- A rail with cameras sits on one arm of a quadcopter. This part grips the arm from below and holds the rail's saddle on it; there are two along the rail.
- Datum: the arm's axis. The arm is a carbon tube, 16 mm outside.
- The saddle is 10 mm long and 35 mm wide and ends 0.4 mm above the axis. It has 3.4 mm holes 12.5 mm to each side, up to the rail's top face at 12 mm.
- Load: about 0.2 kg at 1.6 g, up to 25 mm beside the axis: 3 N and 0.08 N m for the pair.
- The rail must not turn on the tube, and must come off with the arm in place.
- Vibration, sand, sun.
- 20 a year.

Friction on a round tube has to stop the rail from turning, so the part must keep its screws tight. Threads cut in plastic would not; I use plain steel nuts in slots. Vibration can still shake a plain nut loose, so the screws go in with a medium threadlocker that is safe on plastics.

Each slot is 5.7 mm wide and 2.7 mm high and opens to the side, so the nut slides in and can't turn. Above it lie 3.6 mm of plastic that take the clamping force. A 20 mm screw from the rail's top ends 8 mm below the axis, inside the 8.5 mm ear.

At 0.15 N m a screw pulls about 250 N. Two of them give over 1 N m of grip against a load of 0.08 N m. The cap starts 0.4 mm below the axis, so 0.8 mm of gap is left to draw on.

The wall under the tube is 3.5 mm. I print the cap in PETG on its side, so the layers run round the tube and the clamping force doesn't pull them apart.

The part in CadQuery (millimetres):

```python
"""Rail cap."""

import math
import cadquery as cq

M3_CLEAR = 3.4
NUT_POCKET, NUT_POCKET_H, NUT_Z = 5.7, 2.7, -4  # slots that keep the nuts
TUBE_D = 16
SPLIT = 0.4  # from the arm's axis down to the cap: half the gap that the screws draw on
COLLAR_D = 23
EAR_OUT = 18
SADDLE_L = 10
SADDLE_W = 35
SADDLE_SCREWS = 25
RAIL_CAP_Z = -8.5


def nut_slot(side):
    """Each nut slides in from its side of the cap."""
    corner = NUT_POCKET / math.sqrt(3)  # from the nut's axis to its corners
    y = SADDLE_SCREWS / 2
    outline = [
        (0, y - corner),
        (NUT_POCKET / 2, y - corner / 2),
        (NUT_POCKET / 2, y + EAR_OUT),
        (-NUT_POCKET / 2, y + EAR_OUT),
        (-NUT_POCKET / 2, y - corner / 2),
    ]
    return (
        cq.Workplane("XY", origin=(0, 0, NUT_Z))
        .polyline([(px, side * py) for px, py in outline])
        .close()
        .extrude(-NUT_POCKET_H)
    )


collar = cq.Workplane("YZ").circle(COLLAR_D / 2).extrude(SADDLE_L / 2, both=True)
bore = cq.Workplane("YZ").circle(TUBE_D / 2).extrude(SADDLE_L, both=True)

cap = (
    cq.Workplane("YZ")
    .rect(SADDLE_W, -2 * RAIL_CAP_Z)
    .extrude(SADDLE_L / 2, both=True)
    .edges("|X")
    .fillet(1.5)
    .union(collar)
    .cut(bore)
    .copyWorkplane(cq.Workplane("XY", origin=(0, 0, -SPLIT)))
    .split(keepBottom=True)
)
cap = (
    cq.Workplane("XY", origin=(0, 0, -SPLIT))
    .add(cap.val())
    .pushPoints([(0, side * SADDLE_SCREWS / 2) for side in (-1, 1)])
    .hole(M3_CLEAR)
)
for side in (-1, 1):
    cap = cap.cut(nut_slot(side))

result = cap
```
